- Sits round a busbar port outside a gas tank and holds the port's blanking plug by a quarter turn.
- Datum: the port's axis and the tank wall's outer face.
- Tank wall: 78 mm hole. Around it, a 3 mm thick outer plate leaves a round recess of 108 mm. The collar must not stand out of this recess, because a neighbouring board may be coupled on.
- Plug: a steel bow 77 mm long and 16 mm wide, whose ends lie just under the wall's outer face. It enters with the bow level and is turned until the bow is upright. Above the bow it has a rubber crown of 69 mm. Level with the bow's ends runs a rubber rim, 77 mm across and 2 mm thick.
- The plug's rubber cone is squeezed and pushes outward all the time. The plug is earthed through the bow's ends.
- A coupler may replace the plug; the port's 60 mm mouth must stay free.
- 3,600 a year, for 30 years indoors.

A quarter-turn catch needs an opening that is long one way and short the other. The collar's hole is therefore a 78 mm circle, matching the wall's, with two flats 70 mm apart. The bow passes along the 78 mm way. Turned upright, each end lies 3.5 mm under a lip.

The flats also clear the plug's 69 mm crown by 0.5 mm each side, and leave the 60 mm cone mouth free for a coupler. They don't clear its 77 mm rubber rim: 3.5 mm of it on each side has to be bent past them as the plug goes in or out.

It is a flat ring of 2 mm stainless 304, laser cut. At 3,600 a year with a single contour inside and out, a die is not needed. Stainless can be welded to the tank and stays bare, so the bow's ends find metal to earth the plug on.

The outside is 96 mm. That gives a 9 mm land on the wall and 6 mm all round in the recess for the weld. At 2 mm thick it stays 1 mm below the outer plate's face.

The model, in FreeCAD:

```python
"""Port collar. z runs outward from the tank wall's outer face, on the port's axis.

x stands upright on the tank, so the two flats lie above and below the port.
"""

import FreeCAD as App
import Part
from FreeCAD import Vector

SHEET = 2  # the collar's thickness
PORT_HOLE = 78
PORT_COLLAR = 96
PORT_CATCH = 70


def double_d(d, across, height):
    """A circle with a flat to the left and right."""
    flats = Part.makeBox(across, 2 * d, height, Vector(-across / 2, -d, 0))
    return Part.makeCylinder(d / 2, height).common(flats)


collar = Part.makeCylinder(PORT_COLLAR / 2, SHEET)
collar = collar.cut(double_d(PORT_HOLE, PORT_CATCH, SHEET))

result = collar
Part.show(result)
```
